A brake piston stands partly out of its cylinder, beside a dirty, wet disc. A second ring near the cylinder's mouth has to keep that dirt from the pressure seal behind it.

- Piston: 25.92 mm, polished, moving a fraction of a millimetre at each braking and several millimetres over the life of the pads.
- Groove: 28.6 mm in diameter, 2 mm wide, starting 1.5 mm inside the mouth of a 26 mm bore.
- It must wipe the piston in both directions but add little drag, because the pressure seal alone pulls the piston back.
- No fluid pressure reaches it. It meets water, salt, brake dust, heat from the pad, and traces of glycol brake fluid.
- Quantity: 40,000 a year.

Low drag and wiping both ways call for two narrow lips, not a full-width band. The ring is compression moulded in EPDM, which resists water and glycol fluid.

It is 28.6 mm outside, to fill its groove, and 25.6 mm inside when free. The 25.92 mm piston therefore presses each lip by 0.16 mm. A V-shaped channel 0.6 mm deep runs round the inner face and leaves a land of only 0.35 mm at each edge. One lip faces the dirt as the piston goes back, and the other wipes as it comes out.

At 1.4 mm the ring is narrower than its 2 mm groove, so the rubber has somewhere to go when it is squeezed. The section is the same from both sides, so it can't be fitted the wrong way round.

The part in CadQuery (millimetres):

```python
"""Dust seal. A thin ring with two wiping lips, drawn free."""

import cadquery as cq

DUST_GROOVE = (28.6, 1.5, 2)
DUST_SEAL = (25.6, 1.4)


def turned(profile):
    """A profile of corners (r, z), revolved about z."""
    return cq.Workplane("XZ").polyline(profile).close().revolve(360, (0, 0, 0), (0, 1, 0))


outer, inner, width = DUST_GROOVE[0] / 2, DUST_SEAL[0] / 2, DUST_SEAL[1]

result = turned([(inner, 0), (outer, 0), (outer, width), (inner, width), (inner, width - 0.35), (inner + 0.6, width / 2), (inner, 0.35)])
```
